A palletizing robot's stand has skids and rails of 304 stainless square tube, 40 mm wide, and this upright carries one corner between them. It stands on a skid whose top is 40 mm above the floor and meets the underside of the top rail at 598 mm. A low crosspiece, also 40 mm high, joins one side of it directly above the skid. All these joints are welded all round. The machine weighs 270 kg; allow half of that, 1.3 kN, on one corner. It is used indoors and must not need painting. Twenty are needed a year.

The gap between skid and rail is 598 - 40 = 558 mm, so that is the length, sawn square at both ends. I use the same 40 mm square stainless tube as its neighbours: the faces come flush, the weld joins like to like, and nothing needs paint.

A 2 mm wall gives about 300 mm2 of steel, and 1.3 kN on it is only 4 MPa, so strength does not set the wall.

Welding shuts both ends, and trapped air would expand and blow through the last run of weld. A 5 mm vent in one wall lets it out. It sits 80 mm from the end, clear of the end weld and of the crosspiece that covers the first 40 mm.

CAD program (CadQuery, mm):

```python
"""Corner leg, lying along x: its +x end stands on the skid."""

import cadquery as cq

DECK = 650  # top of the deck above the floor
TUBE, TUBE_WALL, TUBE_CORNER, VENT_D = 40, 2, 4, 5
DECK_THICK = 12
FRAME_TOP = DECK - DECK_THICK


def tube(length):
    """Along x, about its middle."""
    bore = TUBE - 2 * TUBE_WALL
    inside = cq.Workplane("XY").box(length, bore, bore).edges("|X").fillet(TUBE_CORNER - TUBE_WALL)
    return cq.Workplane("XY").box(length, TUBE, TUBE).edges("|X").fillet(TUBE_CORNER).cut(inside)


def closed_tube(length):
    """Welding shuts both its ends, so it has a vent."""
    vent = (
        cq.Workplane("XY", origin=(length / 2 - 2 * TUBE, 0, -TUBE / 2))
        .circle(VENT_D / 2)
        .extrude(TUBE_WALL)
    )
    return tube(length).cut(vent)


leg = closed_tube(FRAME_TOP - 2 * TUBE)

result = leg
```
